Carries current from a circuit board through a motor's plastic end cap to a brush spring. Depths are from the cap's inner face.
- Cap: slot 1.0 x 1.6 mm, running 2.2 mm outward through a pad. The terminal is pushed in from inside and must stay put by itself.
- Board: lies on the pad, 1.2 mm thick, with a 2.1 mm hole centred on the slot; soldered on its far side.
- Brush spring: bronze leaf 0.1 mm thick and 1.5 mm wide, its 1.7 mm root spot welded flat to the terminal between 0.6 and 2.1 mm inside the cap.
- Current: 0.6 A steady, 2 A for 2 seconds.
- 80,000 a year.

A flat blank does the whole job, so it is stamped from 1 mm brass strip and tumbled. It stays unplated for the weld.

The tail is 1.6 mm wide to fill the slot. Its diagonal is 1.9 mm, which passes the board's 2.1 mm hole. At 4.2 mm long it goes through pad and board and stands 0.8 mm proud for solder. Rounded corners at the tip help it to find the slot.

Inside the cap the head widens to 2.4 mm. The shoulders stop the terminal against the cap, and the head's 2.2 mm depth covers the leaf's full width with flat metal behind the weld.

Two barbs stand out 0.1 mm a side, between 0.8 and 1.6 mm above the shoulder, so they bite within the slot. They slope toward the tip and are sharp toward the head: the terminal slides in and resists being pushed back.

CAD program (build123d, mm):

```python
"""Terminal. Flat in its own xy: the shoulder on y = 0, the solder tail toward +y, with two barbs that bite into the cap."""

from math import atan2, degrees
from build123d import *

BOX_L = 23
FLANGE_T = 0.6
CAN_T = 1
WASHER_T = 0.25
ROTOR_FLOAT = 0.3
LAMINATIONS, LAMINATION_T = 14, 0.5
INSULATOR_T = 0.5
END_TURN = 1.5
FLOOR_Z, THRUST_GAP = BOX_L + CAN_T, WASHER_T + ROTOR_FLOAT / 2
ARMATURE_Z = FLOOR_Z + FLANGE_T + THRUST_GAP
STACK_Z, STACK_L = ARMATURE_Z + END_TURN + INSULATOR_T, LAMINATIONS * LAMINATION_T
STACK_SLACK = 0.3  # gap left under the motor's commutator
COMMUTATOR_Z = STACK_Z + STACK_L + INSULATOR_T + END_TURN + STACK_SLACK
COMMUTATOR_L = 3.1
CAP_Z = COMMUTATOR_Z + COMMUTATOR_L + THRUST_GAP
TERMINAL_T = 1
TERMINAL_W = 1.6
TERMINAL_HEAD = 2.4
TERMINAL_L = 4.2
BARB = 0.1
LEAF_W = 1.5
LEAF_Z = COMMUTATOR_Z + COMMUTATOR_L - LEAF_W - 0.2
TERMINAL_DROP = CAP_Z - LEAF_Z + 0.1

with BuildPart() as terminal:
    with BuildSketch() as flat:
        Rectangle(TERMINAL_HEAD, TERMINAL_DROP, align=(Align.CENTER, Align.MAX))
        Rectangle(TERMINAL_W, TERMINAL_L, align=(Align.CENTER, Align.MIN))
        fillet(flat.vertices().group_by(Axis.Y)[0] + flat.vertices().group_by(Axis.Y)[-1], 0.5)
        with Locations((0, 0.8)):
            Trapezoid(TERMINAL_W + 2 * BARB, 0.8, degrees(atan2(0.8, BARB)), align=(Align.CENTER, Align.MIN))
    extrude(amount=TERMINAL_T)

result = terminal.part
```
